A sloping channel feeds workpieces to a training robot. It needs an upright that carries it and lets a teacher change its height and slope.

- The upright stands on a 4 mm module plate, over a single 9 mm hole. The plate ends 22 mm behind the hole's centre and 30 mm to one side.
- The channel's flat side wall rests against the upright's front. Its 6.6 mm clamp hole is normally 84 mm above the plate.
- Height must be adjustable by at least 5 mm either way, and the slope freely.
- A student may push the channel with 50 N at the clamp hole.
- The top should be closed with a bought cap that has a 6.8 mm ribbed peg, 12 mm long.
- 150 a year; no tooling.

Standard 40 x 40 mm slotted profile gives both adjustments for nothing: a nut in the front slot sets the height, and the channel turns about its screw. So the mast is a sawn length of 6063-T6, anodised, with one machining step.

It is 100 mm tall. A slot nut 18 mm long, centred at 84 mm, reaches up to 93 and still has 7 mm to rise. The 40 mm square stays within the plate's edge, which is 22 mm behind the axis.

The profile's central bore is 6.8 mm, the right core for an M8 thread. It is tapped 20 mm deep at the foot, for one screw from under the plate, and takes the cap's peg at the top as it is.

A 50 N push at 84 mm makes 4.2 N m. About the mast's edge, 20 mm from the screw, that pulls 210 N, little for an M8.

The part in build123d (millimetres):

```python
"""Feed mast."""

import math
from functools import cache
from build123d import *

Y = Plane.XZ
Z = Plane.XY
ORIGIN = [(0, 0)]


def grid(us, vs):
    return [(u, v) for u in us for v in vs]


def both(size, about=0):
    return (about - size, about + size)


SLOT_MOUTH, SLOT_LIP, SLOT_ROOM, SLOT_DEPTH = 8.2, 3.5, 15, 11  # 8 mm T-slot
MAST = 40
MAST_BORE = 6.8
FEED_MAST_H = 100


def flat_face(edges):
    face = Face(Wire(edges))
    return face if face.normal_at().Z > 0 else Face(Wire([e.reversed() for e in reversed(edges)]))


def outline(*corners):
    """A polygon; a third number rounds that corner."""
    points, ends, edges = [Vector(c[0], c[1]) for c in corners], [], []
    for i, (p, corner) in enumerate(zip(points, corners)):
        a, b = (points[i - 1] - p).normalized(), (points[(i + 1) % len(points)] - p).normalized()
        r, half = corner[2] if len(corner) > 2 else 0, math.radians(a.get_angle(b)) / 2
        ends.append((p + a * (r / math.tan(half)), p + (a + b).normalized() * (r / math.sin(half) - r), p + b * (r / math.tan(half))) if r else (p,))
    for this, following in zip(ends, ends[1:] + ends[:1]):
        if len(this) == 3:
            edges.append(Edge.make_three_point_arc(*this))
        if (following[0] - this[-1]).length > 1e-6:
            edges.append(Edge.make_line(this[-1], following[0]))
    return flat_face(edges)


def discs(points, diameter):
    return [Face(Wire.make_circle(diameter / 2, Plane(origin=(*p, 0)))) for p in points]


def t_slot(at, way):
    """Corners of a T-slot whose mouth is at a point of an edge that runs along way, with the metal to the left."""
    half = [(SLOT_MOUTH / 2, 0, 0.5), (SLOT_MOUTH / 2, SLOT_LIP, 0.5), (SLOT_ROOM / 2, SLOT_LIP, 0.5), (SLOT_ROOM / 2, 7, 0.5), (SLOT_MOUTH / 2, SLOT_DEPTH, 0.5)]
    return [(at[0] + s * way[0] - d * way[1], at[1] + s * way[1] + d * way[0], r) for s, d, r in [(-s, d, r) for s, d, r in half] + half[::-1]]


def normal(axis):
    return Vector(0, 1, 0) if axis is Y else axis.z_dir


def pad(sketch, axis, start, end, draft=0, mode=Mode.ADD):
    """Extrudes from start to end along the axis, narrowing by the draft."""
    way = normal(axis) * math.copysign(1, end - start)
    faces = [Pos(normal(axis) * start) * (axis * f) for f in (sketch if isinstance(sketch, list) else sketch.faces())]
    extrude([f if f.normal_at().dot(way) > 0 else -f for f in faces], abs(end - start), taper=draft, mode=mode)


def cut(sketch, axis, start, end, draft=0):
    pad(sketch, axis, start, end, draft, Mode.SUBTRACT)


def drill(points, axis, start, end, diameter):
    cut(discs(points, diameter), axis, start, end)


def mast_section():
    h = MAST / 2
    sides = [((-h, -h), (0, -h), (1, 0)), ((h, -h), (h, 0), (0, 1)), ((h, h), (0, h), (-1, 0)), ((-h, h), (-h, 0), (0, -1))]
    section = outline(*[c for corner, middle, way in sides for c in [(*corner, 2), *t_slot(middle, way)]])
    return Face(section.outer_wire(), [f.outer_wire() for f in discs(ORIGIN, MAST_BORE) + discs(grid(both(14), both(14)), 6)])


def mast(height):
    with BuildPart() as part:
        pad(mast_section(), Z, 0, height)
        drill(ORIGIN, Z, 0, 20, 8)
    return part.part


@cache
def make_feed_mast():
    return mast(FEED_MAST_H)


result = make_feed_mast()
```
